This lever turns the left control surface of a drone's V-tail. A pushrod comes out of the end of the tail boom and pulls on a ball; the surface turns 20° each way on a fixed rod.

Datum: the hinge axis. s runs outward along it from the boom's centre plane; other distances are square to the axis, in mm.
- Hinge rod: 3 diameter, carbon. The horn is the surface's inner bearing on it.
- Ball centre: s = -1.3, 8 below the axis. Its M2 stud has a shoulder 4.2 from the centre and 3 of thread, pointing outward.
- The surface's hollow skin begins at s = 15.7. From 1 aft of the axis its edge slants outward, to s = 18.9 at 14 aft. It has a nose radius of 4.3 and a 0.4 wall, and tapers aft.
- A fixed rib at s = 11 to 14, 5.7° off square to the axis, holds the rod in an eye of 3.2 radius. The horn must pass behind it.
- Pushrod force: up to 70 N, along the boom.
- Quantity: 50 a year, outdoors.

The ball is close to the boom's centre and the surface starts 15.7 mm out, with a fixed rib between. The horn therefore has three parts in one: a plug in the surface, a stem behind the rib's eye and an arm down to the ball.

The plug is 6 mm long, fills the skin's nose and is bonded there. At its aft end the skin's slanting edge covers only 2.8 mm of it. Its hole is reamed to 3.03 mm, so the linkage has little play. The stem clears the slanting eye by about 0.75 mm. The arm is 4.6 mm wide and 4 mm thick, with a 2 mm boss for the stud. The M2 thread runs through both, so the stud's 3 mm is fully held.

The pull alone gives 70 x 8 / 14 = 40 MPa in the arm, and the ball's overhang adds about as much. That would break printed ASA. Aluminium 6061-T6 yields at 276.

I mill it from bar, then ream and tap it. Bare aluminium on a carbon rod corrodes in the wet and can bind the bearing, so the horn is then anodised 10 µm thick, with the thread plugged. The film takes about 0.01 mm off the bore and leaves 0.02 mm of play. The stud is set with threadlocker, which keeps the wet out from between its steel and the bare thread. The 3 mm of thread behind it stays open and bare, but touches neither steel nor carbon. The model shows the bore as reamed, before the film.

The model, in build123d:

```python
"""Left tail horn. X runs aft from the hinge axis, Y is s, and Z points down: the right horn is built first, with Z up, and then mirrored."""

import functools
import math
from itertools import accumulate
from build123d import *

BOND = 0.1  # glue line
CHORD = 226
SKIN = 0.4
INSET = SKIN + BOND
REAMED = 0.03  # play of the horn's bearing on the hinge rod, before anodising takes 0.01 of it
EDGE_W, EDGE_BEND = 4, 20  # the strip of skin that closes a control surface's trailing edge
TRAILING = 1.5 * SKIN + BOND / 2  # half the thickness of that edge
TAIL_ROD_D = 3
RUDDER_NOSE = 4.3
RUDDER_ROOT = 15.7
RUDDER_CORNERS = ((57, 29.5), (50.5, 410))  # the trailing edge's ends
BALL_RISE = 4.2
CRANK_Y, CRANK_ARM = -1.3, 8  # the ball, along the hinge and off it, as far as the boom's bore lets the pushrod go
CRANK_STEM, CRANK_W, CRANK_BOSS, CRANK_T, HORN_CHORD, HORN_PLUG = 10.5, 4.6, 2, 4, 14, 6
MIN, MID, MAX = Align.MIN, Align.CENTER, Align.MAX
UP = (MID, MID, MIN)


def side_plane(y=0):
    """The plane of a rib at y. A negative extrusion runs toward +Y."""
    return Plane.XZ.offset(-y)


@functools.cache
def legs(corners):
    """The straights and arcs of an outline, as (start, heading, length, curvature)."""
    points, found = [Vector(*c[:2]) for c in corners], []
    start = points[0]
    for a, b, c, (_, _, radius) in zip(points, points[1:], points[2:], corners[1:-1]):
        u, v = (b - a).normalized(), (c - b).normalized()
        turn, heading = math.atan2(u.cross(v).Z, u.dot(v)), math.atan2(u.Y, u.X)
        reach = radius * math.tan(abs(turn) / 2)
        found += [(start, heading, (b - u * reach - start).length, 0), (b - u * reach, heading, radius * abs(turn), math.copysign(1 / radius, turn))]
        start = b + v * reach
    last = points[-1] - start
    return (*found, (start, math.atan2(last.Y, last.X), last.length, 0))


def girth(corners):
    return sum(leg[2] for leg in legs(corners))


def spot(corners, s, out=0):
    """The point at the run s along an outline, out above its surface."""
    for start, heading, length, bend in legs(corners):
        if s <= length + 1e-9:
            break
        s -= length
    now = heading + bend * s
    step = Vector(math.sin(now) - math.sin(heading), math.cos(heading) - math.cos(now)) / bend if bend else Vector(math.cos(now), math.sin(now)) * s
    return start + step + Vector(-math.sin(now), math.cos(now)) * out


def trace(corners, out, s0=0, s1=math.inf):
    """The edges of an outline between two runs."""
    ends, edges = [0, *accumulate(leg[2] for leg in legs(corners))], []
    for leg, a, b in zip(legs(corners), ends, ends[1:]):
        a, b = max(a, s0), min(b, s1)
        if b - a > 1e-6:
            p, q, r = (spot(corners, s, out) for s in (a, (a + b) / 2, b))
            edges.append(Edge.make_three_point_arc(p, q, r) if leg[3] else Edge.make_line(p, r))
    return edges


def facing_up(edges):
    face = Face(Wire(edges))
    return face if face.normal_at().Z > 0 else -face


def filled(corners, inset, to):
    """What a skin that wraps round its nose encloses, as far aft as to."""
    edges = trace(corners, -inset, corners[0][0] - to - 1, girth(corners) - (corners[0][0] - to - 1))
    with BuildSketch() as section:
        add(facing_up([*edges, Edge.make_line(edges[-1] @ 1, edges[0] @ 0)]))
        with Locations((to, 0)):
            Rectangle(CHORD, CHORD, align=(MAX, MID), mode=Mode.INTERSECT)
    return section.sketch


def hairpin(radius, chord, closed):
    """A control surface's outline: a nose round the hinge, two flats that close in at closed, and two lands for the edge strip."""
    wedge = math.asin(radius / math.hypot(closed, TRAILING)) - math.atan2(TRAILING, closed)
    corner = radius * (1 + math.sin(wedge)) / math.cos(wedge)
    return ((chord, -TRAILING), (closed, -TRAILING, EDGE_BEND), (-radius, -corner, radius), (-radius, corner, radius), (closed, TRAILING, EDGE_BEND), (chord, TRAILING))


RUDDER = hairpin(RUDDER_NOSE, RUDDER_CORNERS[0][0], RUDDER_CORNERS[1][0] - EDGE_W - 1)
ALONG_Y = Rot(-90, 0, 0)
CRANK_FACE = CRANK_Y + BALL_RISE
CRANK_BACK, HORN_HALF = CRANK_FACE + CRANK_BOSS + CRANK_T, RUDDER_NOSE - INSET


def crank_outline():
    with BuildSketch() as crank:
        SlotCenterPoint((CRANK_STEM / 2, -CRANK_ARM / 2), (CRANK_STEM, 0), CRANK_W)
    return crank.sketch


def make_right_tail_horn():
    """The ruddervator's root rib and bearing, with a crank that reaches behind the boom's end."""
    with BuildPart() as horn:
        extrude(side_plane(RUDDER_ROOT) * crank_outline(), RUDDER_ROOT - CRANK_FACE - CRANK_BOSS)
        with Locations((0, CRANK_BACK, -HORN_HALF)):
            Box(4 * CRANK_STEM, RUDDER_ROOT, 2 * CRANK_ARM, align=(MID, MIN, MAX), mode=Mode.SUBTRACT)
        extrude(side_plane(RUDDER_ROOT) * filled(RUDDER, INSET, HORN_CHORD), -HORN_PLUG)
        with Locations(Pos(0, CRANK_FACE, -CRANK_ARM) * ALONG_Y):
            Cylinder(CRANK_W / 2, CRANK_BOSS, align=UP)
            Cylinder(1, CRANK_BOSS + CRANK_T, align=UP, mode=Mode.SUBTRACT)  # M2, for the ball stud
        with Locations(Pos(0, RUDDER_ROOT, 0) * ALONG_Y):
            Cylinder((TAIL_ROD_D + REAMED) / 2, HORN_PLUG, align=UP, mode=Mode.SUBTRACT)
    return horn.part


piece = make_right_tail_horn()
plane = Plane.XY

with BuildPart() as other:
    mirror(piece, plane)

result = other.part
```
